This piece closes a drone's body tube and carries the whole rotor mast. It comes off by hand at every battery change.

Height zero is the top of the tube's end ring, 100 mm in diameter and 9.5 mm high. Two M5 thumb screws enter the ring at radius 44 mm, at −6° and 174°. The mast, 20 mm in diameter with a 14 mm bore for leads, has its foot at 29.5 mm. Its radial M3 screws are at 41.5 and 61.5 mm, at 0 and 180°.

Below hangs a circuit board on four M3 standoffs, 30.5 mm square. A switch (M12 × 1, 14 mm collar) sits at radius 29 mm, 255°, and a charging socket (M12 × 1, 20 mm collar) at radius 33 mm, 195°.

A tilting motor moves above: stay under 72.5 mm, and within 14 mm of the axis above 60 mm. Rotors lift with 107 N and bend the mast with up to 10 N m. Make 120 a year for −10 to 60 °C.

Lift and bending go from a slim mast to a wide ring, so the shape is a trumpet: a 26 mm neck flaring into a 106 mm disc. It is round throughout and 120 are needed, so it is turned from a 6061 slug.

The neck holds 42 mm of the mast in a 20 mm bore, with 3 mm of wall under the radial screws. It ends 71.5 mm up, 1 mm inside the limit. A 15 mm bore passes the leads.

A skirt 9.5 mm deep drops over the end ring with 0.1 mm a side and takes side load off the thumb screws. Worst bending plus lift pulls the more loaded of them with about 185 N.

The disc is 3.5 mm thick, which gives the M12 × 1 fittings three and a half turns. Their seats are spot-faced flat into the flare. The standoffs' threads lie where the flare is thicker. Between the two thumb screws the disc is the softest part of the mast's support, so its stiffness has to be measured.

CAD program (OpenSCAD, mm):

```openscad
/*
Cap. z = 0 is the skirt's lower edge, 9.5 mm below the top of the tube's end ring.

Z_CAP, Z_SHAFT and NECK_SCREW_Z are heights above the ground that the drone stands on; Z_CAP is where this z = 0 lies.
*/

$fn = 96;

TUBE_R = 50;
Z_CAP = 511;
RING_FLANGE = 9.5;
CAP_R = 53;
CAP_H = 13;
NECK_R = 13;
NECK_TOP = 81;
CAP_BORE_R = 7.5;
NECK_SCREW_Z = [562, 582];
NECK_SCREW_AZ = [0, 180];
THUMB_R = 44;
THUMB_AZ = [-6, 174];
SOCKET_AT = [33, 195];  // radius, azimuth
SOCKET_FACE = 21;
BUTTON_AT = [29, 255];
BUTTON_FACE = 15;
CAP_THREAD = 12;
SHAFT_R = 10;
Z_SHAFT = 550;
BOARD_PITCH = 30.5;
COARSE_M3 = 0.5;
CLEAR_M3 = 3.4;
CLEAR_M5 = 5.5;
RUN_OUT = 3;  // pitches of drilled hole under a blind thread
ARC_STEPS = 16;
eps = 0.6;

function unit(v) = v / norm(v);

function arc(here, back, on, r) =
    let (
        angle = acos(back * on) / 2,
        leg = r / tan(angle),
        centre = here + unit(back + on) * r / sin(angle),
        from = here + back * leg - centre,
        start = atan2(from[1], from[0]),
        sweep = (cross(back, on) < 0 ? 1 : -1) * (180 - 2 * angle)
    )
    [
        here + back * leg,
        for (i = [1 : ARC_STEPS - 1])
            let (a = start + sweep * i / ARC_STEPS)
            centre + r * [cos(a), sin(a)],
        here + on * leg
    ];

function corner(before, p, after) =
    let (
        here = [p[0], p[1]],
        back = unit([before[0], before[1]] - here),
        on = unit([after[0], after[1]] - here)
    )
    len(p) == 2 ? [here]
    : p[2] < 0 ? [here - back * p[2], here - on * p[2]]
    : arc(here, back, on, p[2]);

// A face through points. A third number rounds that corner; a negative one chamfers it.
module outline(points) {
    n = len(points);
    polygon([
        for (i = [0 : n - 1])
            each corner(points[(i + n - 1) % n], points[i], points[(i + 1) % n])
    ]);
}

// Holes run up from z = 0.
module drill(d, depth) {
    translate([0, 0, -eps])
        cylinder(d = d, h = depth + eps);
}

module blind_tap(d, depth, pitch) {
    core = (d - pitch) / 2;
    floor_z = depth + RUN_OUT * pitch;
    drill(d, depth);
    rotate_extrude()
        polygon([[0, 0], [core, 0], [core, floor_z], [0, floor_z + 0.6 * core]]);
}

module seat(at, face) {
    rotate([0, 0, at[1]])
        translate([at[0], 0, 0]) {
            translate([0, 0, CAP_H])
                cylinder(d = face, h = 20);
            cylinder(d = CAP_THREAD, h = CAP_H + eps);
        }
}

SHAFT_SOCKET = Z_CAP + NECK_TOP - Z_SHAFT;

// The half section (radius, height)
CAP = [
    [TUBE_R + 0.1, 0, -0.6],
    [CAP_R, 0, -0.4],
    [CAP_R, CAP_H, 4],
    [36, CAP_H, 8],
    [18, 24, 10],
    [NECK_R, 35, 15],
    [NECK_R, NECK_TOP, -0.5],
    [SHAFT_R, NECK_TOP, -0.5],
    [SHAFT_R, NECK_TOP - SHAFT_SOCKET],
    [CAP_BORE_R, NECK_TOP - SHAFT_SOCKET],
    [CAP_BORE_R, RING_FLANGE, -1.5],
    [TUBE_R + 0.1, RING_FLANGE]
];

module cap_holes() {
    for (a = NECK_SCREW_AZ, z = NECK_SCREW_Z)
        rotate([0, 0, a])
            translate([NECK_R, 0, z - Z_CAP])
                rotate([0, -90, 0])
                    drill(CLEAR_M3, 4);

    for (a = THUMB_AZ)
        rotate([0, 0, a])
            translate([THUMB_R, 0, CAP_H])
                rotate([180, 0, 0])
                    drill(CLEAR_M5, 4);

    for (x = [-1, 1], y = [-1, 1])
        translate([x * BOARD_PITCH / 2, y * BOARD_PITCH / 2, RING_FLANGE])
            blind_tap(3, 6, COARSE_M3);
}

difference() {
    rotate_extrude($fn = 192)
        outline(CAP);
    seat(SOCKET_AT, SOCKET_FACE);
    seat(BUTTON_AT, BUTTON_FACE);
    cap_holes();
}
```
